- Holds a ball bearing above a machine frame and lets it swivel 1.5° at fitting, then grips it.
- Datum: sole, and the ball plane midway across it. Shaft axis 33.3 ±0.15 mm up.
- Frame: two M10 bolts at 95 mm centres; landing 145 × 45 mm.
- Bearing: sphere 47 +0/−0.009 mm, outer ring 16 mm wide. Inner ring 29.6 mm across, reaching 18.3 mm to the front and 12.7 mm to the back. It arrives assembled and must be replaceable.
- A 3 mm hex key reaches its screws from above, 13.3 mm in front of the ball plane.
- Grease: M6 nipple, 7 mm shank, hexagon 1.5 mm off the surface when tight. It feeds a 1.2 mm hole in the outer ring, 4.2 mm in front of the ball plane.
- Load: 5.5 kN down, 1 kN along the shaft.
- Outdoors, −15 to 80 °C, low cost.
- 200,000 a year.

The bearing must stay tight from −15 to 80 °C, so I want a metal that expands much like its steel. Grey iron does that, and sand casting makes the shape cheaply. The mould parts at the ball plane, with draft both ways.

The seat is a 46.98 ±0.008 mm hollow sphere, so every bearing is slightly tight. Two slots at the back, 20 mm high, admit the 16 mm ring edgewise. They sit left and right, away from the load. A 4 mm wide grease groove runs in the front half, clear of the slots, and the M6 port opens into it.

The ring's front face leans back 5.5°. At the top it is about 10.5 mm from the ball plane, and the key passes at 11.6. The feet are 13 mm thick at the bolts, with 13 × 19 mm slots. The underside between them is relieved, so the housing stands on its feet. The sole has 2.5 mm of stock and is milled first, as datum for the seat.

The part in CadQuery (millimetres):

```python
"""Housing."""

import cadquery as cq
from math import cos, hypot, radians, sin, sqrt, tan

axis_height, bolt_centres, slot_width, slot_length = 33.3, 95, 13, 19  # UCP 204, JIS B 1559
length, width = 128, 38
foot_inner, foot_heel, foot_toe, foot_corner = 22.5, 12.4, 10.8, 3
pad_top, pad_width, pad_end, pad_nose, pad_corner = 13, 26, 62.6, 24, 6
boss_r, boss_half, flank_length, flank_lean, flare_r, face_lean = 30.3, 13, 19.5, 4, 5, 5.5
arch_crown, dish_depth, dish_r = 0.7, 2.2, 95
recess_r, recess_floor = 25.4, 8
foot_draft, boss_draft, bore_draft, pad_draft, edge_r, blend_r = 1.5, 2.5, 4, 30, 1.3, 1.5
sole_stock, cast_bore_r = 2.5, 20.3
loading_width, loading_r, mouth_r = 20, 24.5, 22.4
pocket_depth, pocket_wall = 3, 4
groove_y, groove_width, groove_r = -3.7, 4, 24.4  # it lies under the port and over the insert's grease hole
port_lean, port_y, port_mouth = 43.5, -2, 30.2
port_chamfer = 0.3
thread_d = 6
sphere_d = 47
seat_tight = 0.02  # with their limits, any insert is 0.003 to 0.028 tight in any seat
seat_d = sphere_d - seat_tight
centre = (0, 0, axis_height)
port_x, port_z = sin(radians(port_lean)), cos(radians(port_lean))
port = cq.Plane(
    origin=(port_mouth * port_x, port_y, axis_height + port_mouth * port_z),
    xDir=(port_z, 0, -port_x),
    normal=(port_x, 0, port_z),
)
front = cq.Plane(
    origin=(0, -boss_half, axis_height),
    xDir=(1, 0, 0),
    normal=(0, -cos(radians(face_lean)), sin(radians(face_lean))),
)


def joint(edge, *parts):
    """Whether an edge runs where the parts meet."""
    middle = cq.Vertex.makeVertex(*edge.positionAt(0.5).toTuple())
    return all(middle.distance(part.val()) < 0.005 for part in parts)


def barrel(plane, r, half, corner):
    """A disc with two flat sides and rounded corners."""
    flat = sqrt((r - corner) ** 2 - (half - corner) ** 2)
    x, y = (v * r / (r - corner) for v in (flat, half - corner))
    return (
        plane.moveTo(-flat, -half)
        .lineTo(flat, -half)
        .tangentArcPoint((x, -y), relative=False)
        .threePointArc((r, 0), (x, y))
        .tangentArcPoint((flat, half), relative=False)
        .lineTo(-flat, half)
        .tangentArcPoint((-x, y), relative=False)
        .threePointArc((-r, 0), (-x, -y))
        .tangentArcPoint((-flat, -half), relative=False)
        .close()
    )


def boss_quarter():
    """The ring round the insert, with its flank running down into the foot."""
    lean, root_lean, middle = radians(flank_lean), radians(flank_lean + 40), radians((90 + flank_lean) / 2)
    hub = cq.Vector(0, axis_height)
    flank_out, flank_down = cq.Vector(cos(lean), sin(lean)), cq.Vector(sin(lean), -cos(lean))
    root_out, root_down = cq.Vector(cos(root_lean), sin(root_lean)), cq.Vector(sin(root_lean), -cos(root_lean))
    flare_centre = hub + flank_out * (boss_r + flare_r) + flank_down * flank_length

    def outline(depth):
        inset = depth * tan(radians(boss_draft))
        r = boss_r - inset
        crown = hub + flank_out * r
        flank = crown + flank_down * flank_length
        flare = flare_centre - root_out * (flare_r + inset)
        root = flare + root_down * 22
        return (
            cq.Workplane("XZ", origin=(0, -depth, 0))
            .moveTo(0, axis_height + r)
            .threePointArc(hub + cq.Vector(cos(middle), sin(middle)) * r, crown)
            .lineTo(flank.x, flank.y)
            .tangentArcPoint(flare, relative=False)
            .lineTo(root.x, root.y)
            .lineTo(0, root.y)
            .close()
            .val()
        )

    # relief between the feet
    tip = flare_centre - root_out * flare_r + root_down * 19
    drop = arch_crown - tip.y
    arch_r = (tip.x**2 + drop**2) / (2 * drop)
    arch = cq.Solid.makeCone(
        arch_r,
        arch_r + width / 2 * tan(radians(boss_draft)),
        width / 2,
        cq.Vector(0, 0, arch_crown - arch_r),
        cq.Vector(0, -1, 0),
    )
    return (
        cq.Workplane(obj=cq.Solid.makeLoft([outline(0), outline(width / 2)], True))
        .cut(cq.Workplane(front).rect(length, length).extrude(width / 2))
        .cut(arch)
        .faces("<Y")
        .edges()
        .filter(lambda e: min(e.Center().x, e.Center().z) > 2)
        .fillet(edge_r)
    )


def pad_quarter():
    """The raised seat of a bolt's washer."""
    height = 4
    spread = (foot_toe - pad_top + height) * tan(radians(pad_draft))
    base = cq.Workplane("XY", origin=(pad_end - pad_nose, 0, pad_top - height))
    quarter = cq.Workplane("XY", origin=(boss_r - 2, -width, 0)).box(length, width, 2 * pad_top, centered=False)
    return (
        barrel(base, pad_nose + spread, pad_width / 2 + spread, pad_corner + spread)
        .extrude(height, taper=pad_draft)
        .intersect(quarter)
    )


def dish():
    """The hollow in the web below the ring."""
    rim = -dish_depth - 0.3  # the ring's rounded rim stands out of it
    hollow = (
        cq.Workplane("XZ", origin=(0, -axis_height, dish_r - dish_depth))
        .circle(dish_r)
        .extrude(15, both=True)
        .intersect(cq.Workplane("XY", origin=(0, 0, 0.05)).rect(2 * length, 2 * length).extrude(-width))
        .cut(cq.Solid.makeTorus(boss_r - dish_depth, dish_depth + 0.4, cq.Vector(0, 0, rim), cq.Vector(0, 0, 1)))
        .cut(cq.Workplane("XY", origin=(0, 0, rim)).circle(boss_r - dish_depth).extrude(5, both=True))
    )
    return cq.Workplane(obj=hollow.val().moved(cq.Location(front)))


def loading_slots():
    """The way in for the insert, edgewise from the back to the middle of the seat."""
    middle = cq.Plane(origin=centre, xDir=(1, 0, 0), normal=(0, 1, 0))
    return (
        barrel(cq.Workplane(middle), loading_r, loading_width / 2, 2.5)
        .extrude(boss_half, taper=-boss_draft)
        .faces("<Y")
        .edges()
        .fillet(2)
    )


def foot_core():
    """Bolt slot and sole pocket of the right foot."""
    depth = pocket_depth + sole_stock + 2
    island = (
        cq.Workplane("XY", origin=(bolt_centres / 2 + slot_length / 2, 0, pocket_depth))
        .slot2D(2 * (slot_length + pocket_wall), slot_width + 2 * pocket_wall - 1)
        .extrude(-depth)
    )
    pocket = (
        cq.Workplane("XY", origin=((foot_inner + length / 2) / 2 - 1, 0, pocket_depth))
        .rect(length / 2 - foot_inner - 3 * pocket_wall, width - 2 * pocket_wall)
        .extrude(-depth)
        .cut(island)
        .edges("|Z")
        .edges("<X or >X")
        .fillet(2.4)
        .faces(">Z")
        .edges()
        .fillet(blend_r)
    )
    bolt_slot = (
        cq.Workplane("XY", origin=(bolt_centres / 2, 0, pad_top))
        .slot2D(slot_length, slot_width)
        .extrude(-(pad_top + sole_stock + 2))
    )
    return pocket.union(bolt_slot)


def casting():
    """The housing as its pattern shapes it, with stock on the sole and in the seat."""
    foot = (
        cq.Workplane("XZ")
        .polyline([
            (foot_inner, -sole_stock),
            (length / 2, -sole_stock),
            (length / 2, foot_toe),
            (foot_inner + 1, foot_heel),
        ])
        .close()
        .extrude(width / 2, taper=foot_draft)
        .faces("<Y")
        .edges(">X")
        .fillet(foot_corner)
    )

    def round_foot(e):
        c = e.Center()
        heel = c.x < foot_inner + 2 and c.y < 0.1 - width / 2
        return heel or (c.y < -1 and c.z > foot_toe - 1)

    foot = foot.edges().filter(round_foot).fillet(edge_r)

    def round_pad(e):
        return e.Center().x > boss_r and e.Center().y < -0.1

    pad = pad_quarter()
    body = foot.union(pad)
    body = body.edges().filter(lambda e: round_pad(e) and joint(e, foot, pad)).fillet(blend_r + 0.1)
    body = body.edges().filter(lambda e: round_pad(e) and e.Center().z > pad_top - 0.01).fillet(0.8)

    boss = boss_quarter()
    seated = body.union(boss)
    body = (
        seated.edges()
        .filter(lambda e: e.Center().y < -0.1 and e.Center().z > 2 and joint(e, body, boss))
        .fillet(blend_r)
    )
    body = body.cut(dish())

    # cast bore and the recess round the insert
    opening = tan(radians(bore_draft))
    hollow = (
        cq.Workplane("XY", origin=centre)
        .polyline([
            (0, 0),
            (0, -width),
            (recess_r + (width - recess_floor) * opening, -width),
            (recess_r, -recess_floor),
            (cast_bore_r + recess_floor * opening, -recess_floor),
            (cast_bore_r, 0),
        ])
        .close()
        .revolve(360, (0, 0, 0), (0, 1, 0))
        .edges(cq.selectors.RadiusNthSelector(-2))
        .fillet(blend_r)
    )

    def recess_mouth(e):
        c = e.Center()
        return hypot(c.x, c.z - axis_height) < recess_r - 1 and c.y < 2.6 - boss_half

    body = body.cut(hollow)
    body = body.edges().filter(recess_mouth).fillet(0.8)
    return body.mirror("YZ", union=True).mirror("XZ", union=True).cut(loading_slots())


core = foot_core()
housing = (
    casting()
    .cut(core)
    .cut(core.rotate((0, 0, 0), (0, 0, 1), 180))
    # milled sole
    .cut(cq.Workplane("XY").rect(2 * length, 2 * width).extrude(-4 * sole_stock))
    # spherical seat
    .cut(cq.Workplane("XZ", origin=centre).sphere(seat_d / 2))
    .cut(cq.Workplane("XZ", origin=centre).circle(mouth_r).extrude(width / 2, both=True))
    # grease groove
    .cut(
        cq.Workplane("XZ", origin=(0, groove_y, axis_height))
        .circle(groove_r)
        .extrude(groove_width / 2, both=True)
    )
    # grease port, over the groove
    .copyWorkplane(cq.Workplane(port).workplane(offset=1))
    .cskHole(thread_d, thread_d + 2 * (port_chamfer + 1), 90, depth=11)
)

result = housing
```
